- Shields a hydraulic travel motor and its hoses from stones and mud, on the inner side of a steel track.
- Datum: the drive's axis and the track's middle plane; distances inward from that plane.
- The motor stands on a ring plate 77 to 92 mm inward, with a round rim of 164 mm radius.
- Hose fittings reach 171 mm inward. A flat cover closes the guard beyond them.
- Chain pins reach 60 mm inward. Track shoes pass about 235 mm from the axis.
- In front, a cross wall's rear face is 246.5 mm ahead of the axis. The wall is 15 mm thick, and its top is 142 mm above the axis. The upper side must go on over it to a beam mounting 391.5 mm ahead.
- 400 a year.

Stones carried round by the shoes call for one smooth skin without pockets. A single strip of 5 mm S355, 114 mm wide, is laser cut flat and rolled through 194 degrees round the ring plate's rim. Its two ends stay straight.

The upper leg slopes down at 5 degrees and ends 2 mm short of the beam mounting, which closes the top over the hoses. The lower leg rises at 9 degrees and also ends 2 mm short of the cross wall. Both ends are cut square, so at the band's outer face these gaps shrink to 1.6 and 1.2 mm. That leaves room for fit-up and weld. A lower leg that ended only 1 mm short would leave 0.2 mm there, too little for either.

Across the track, the band runs from 70 to 184 mm inward. It stays 10 mm clear of the longest chain pin, overlaps the ring plate on both sides, and leaves 13 mm between fittings and cover. Its outside radius of 169 mm keeps more than 60 mm from the shoes, so mud can pass.

The part in build123d (millimetres):

```python
"""Drive guard. A rolled band round the motor; its upper leg runs on to the rear crossbeam.

The origin lies on the drive's axis; X points back and Y up. Z starts at an edge of the band: 184 mm inward of the track's middle plane on the right track, 70 mm on the left.
"""

import math
from build123d import *

WHEEL_CENTRES = 1783  # from the idler's axle to the drive's; places along the machine count back from midway
DRIVE_Y = WHEEL_CENTRES / 2
FRAME_END_Y = 630
REAR_WALL_T = 15
GUARD_R, GUARD_T, GUARD_IN_U, GUARD_OUT_U, GUARD_RISE, GUARD_FALL = 164, 5, -184, -70, 5, 9
BEAM_YS = (-496, 385)
END_L = 230
GUARD_FROM_Y = BEAM_YS[1] + END_L / 2 + 1


def sind(angle):
    return math.sin(math.radians(angle))


def cosd(angle):
    return math.cos(math.radians(angle))


def tand(angle):
    return math.tan(math.radians(angle))


def polar(r, angle, about=(0, 0)):
    return about[0] + r * cosd(angle), about[1] + r * sind(angle)


def guard_line(r, top_y, low_y):
    """The drive guard at radius r about the drive's axis: upper end, start, middle and end of the bow, lower end."""
    start, end = polar(r, 90 + GUARD_RISE), polar(r, -90 - GUARD_FALL)
    top, low = top_y - DRIVE_Y, low_y - DRIVE_Y
    return (top, start[1] + (top - start[0]) * tand(GUARD_RISE)), start, (r, 0), end, (low, end[1] - (low - end[0]) * tand(GUARD_FALL))


GUARD_LOW_Y = FRAME_END_Y + REAR_WALL_T

# Both legs end 2 mm short at their inner face; cut square, they reach further forward at the outer one
top, start, middle, end, low = guard_line(GUARD_R, GUARD_FROM_Y + 1, GUARD_LOW_Y + 2)
up, down = 90 + GUARD_RISE, -90 - GUARD_FALL
with BuildPart() as guard:
    with BuildSketch():
        with BuildLine():
            Polyline(start, top, polar(GUARD_T, up, top), polar(GUARD_T, up, start))
            ThreePointArc(polar(GUARD_T, up, start), (GUARD_R + GUARD_T, 0), polar(GUARD_T, down, end))
            Polyline(polar(GUARD_T, down, end), polar(GUARD_T, down, low), low, end)
            ThreePointArc(end, middle, start)
        make_face()
    extrude(amount=GUARD_OUT_U - GUARD_IN_U)

result = guard.part
```
